- Job: seal a steel lid under the cast foot of a robot against dust and splashed coolant.
- Lid: flat, 492 mm across and 3 mm thick.
- Seat in the casting: a milled ring, 448 mm inside and 496 mm outside, in a recess 12 mm deep.
- Screws: sixteen M6 on a 472 mm circle, with heads 6 mm high. Nothing may stand below the foot.
- The lid comes off now and then for cable work, and the seal should survive that.
- Grease and oil may drip on it; 0 to 45 °C.
- Quantity: 1,000 a year.

Oil and grease point to nitrile rubber. I cut a flat ring from 2 mm sheet by laser, so no tool is needed for a piece nearly half a metre across.

The recess leaves 12 − 3 − 6 = 3 mm for the seal. Two millimetres fits, and squeezed to 1.7 mm it leaves about 1.3 mm between the screw heads and the floor. The screws are 92 mm apart, and the soft sheet makes up for a thin lid that bows slightly between them.

The ring is 492 mm outside, like the lid, and 452 mm inside, so it stays 2 mm clear of the seat's inner edge. The screw holes are 6.6 mm and lie in the middle of its 20 mm width, with 6.7 mm of rubber on each side. Screws pushed through lid and ring keep the two in line while the lid is lifted on from below.

CAD program (CadQuery, mm):

```python
"""Floor gasket."""

import cadquery as cq

CLEAR = {3: 3.4, 4: 4.5, 5: 5.5, 6: 6.6, 8: 9, 10: 11, 12: 13.5, 16: 17.5}
FLOOR_D = 492
FLOOR_MOUTH = 448
FLOOR_BOLTS = (6, 472, 16, 11.25)  # m, circle, count, start angle
GASKET_T = 2

m, circle, count, start = FLOOR_BOLTS

result = (
    cq.Workplane("XY")
    .circle(FLOOR_D / 2)
    .circle((FLOOR_MOUTH + 4) / 2)
    .polarArray(circle / 2, start, 360, count)
    .circle(CLEAR[m] / 2)
    .extrude(GASKET_T)
)
```
